A user reaches into a glovebox through two of these parts, each set in a 231 mm hole in a 10 mm polycarbonate pane and holding a butyl glove on the outside. The glove's cuff fits a 220 mm cylinder and is kept by its own 7 mm bead and by two rubber rings, 190 mm in bore and 7 mm in cord, stretched over it; against the pane's outer face seals an O-ring of 244 mm bore and 5 mm cord, and from inside a nut with an M230 x 3 thread, 18 mm high, clamps the part to the pane. The gas is dry nitrogen or argon at up to 20 mbar, which pulls on a glove with 76 N, and 600 are needed a year.

Sleeve, flange and thread are turned in one piece from acetal tube, so the O-ring and the glove are the only seals. Acetal takes up little water, which matters to a dry gas, and its smooth edges are kind to glove and pane. At 600 a year turning needs no mould.

- **Cuff:** 220 mm outside with three grooves 4 mm deep, one for the bead and two for the rings. On their 212 mm floor the rings are stretched by about 12% and grip the cuff against the 76 N.
- **Opening:** an 8 mm wall leaves a bore of 204 mm for the arm, and 4 mm under the grooves.
- **Flange:** 268 mm across and 28 mm thick. Its face has a groove 3.8 mm deep, which squeezes the 5 mm O-ring by 24%.
- **Thread:** the end reaches 30 mm behind the flange, for pane and nut with 2 mm to spare. The thread begins 8 mm behind it, inside the pane's thickness, so the nut can draw tight.

CAD program (CadQuery, mm):

```python
"""Glove port."""

import cadquery as cq

PORT_D = 220
PORT_L = 70
PORT_WALL = 8
PORT_RING_D = 268
PORT_RING_T = 28
PORT_THREAD = 230
PORT_THREAD_L = 30
CUFF_GROOVES = (35, 48, 61)
CUFF_DEPTH = 4
PORT_SEAL = (244, 5)
GROOVE_W, GROOVE_DEPTH = 1.3, 0.76


def groove(seal):
    bore, cord = seal
    return cq.Workplane("XY").circle(bore / 2 + GROOVE_W * cord).circle(bore / 2).extrude(GROOVE_DEPTH * cord)


def cuff_line(start):
    """The glove's seat on the port, as (r, z)."""
    r = PORT_D / 2
    return [(r, start), *[(r - deep, z + dz) for z in CUFF_GROOVES for dz, deep in ((-5, 0), (-2.5, CUFF_DEPTH), (2.5, CUFF_DEPTH), (5, 0))]]


ring, bore = PORT_RING_D / 2, PORT_D / 2 - PORT_WALL
part = (
    cq.Workplane("XZ")
    .polyline([(bore, -PORT_THREAD_L), (PORT_THREAD / 2, -PORT_THREAD_L), (PORT_THREAD / 2, 0), (ring, 0), (ring, PORT_RING_T),
               *cuff_line(PORT_RING_T), (PORT_D / 2, PORT_L), (bore, PORT_L)])
    .close()
    .revolve(360, (0, 0, 0), (0, 1, 0))
)
part = part.faces("<Z").edges(cq.selectors.RadiusNthSelector(0)).fillet(2)
part = part.faces("<Z").edges(cq.selectors.RadiusNthSelector(-1)).chamfer(2)
part = part.edges("%CIRCLE").edges(cq.selectors.RadiusNthSelector(-1)).edges(">Z").fillet(4)
part = part.faces(">Z").edges().fillet(3)

result = part.cut(groove(PORT_SEAL))
```
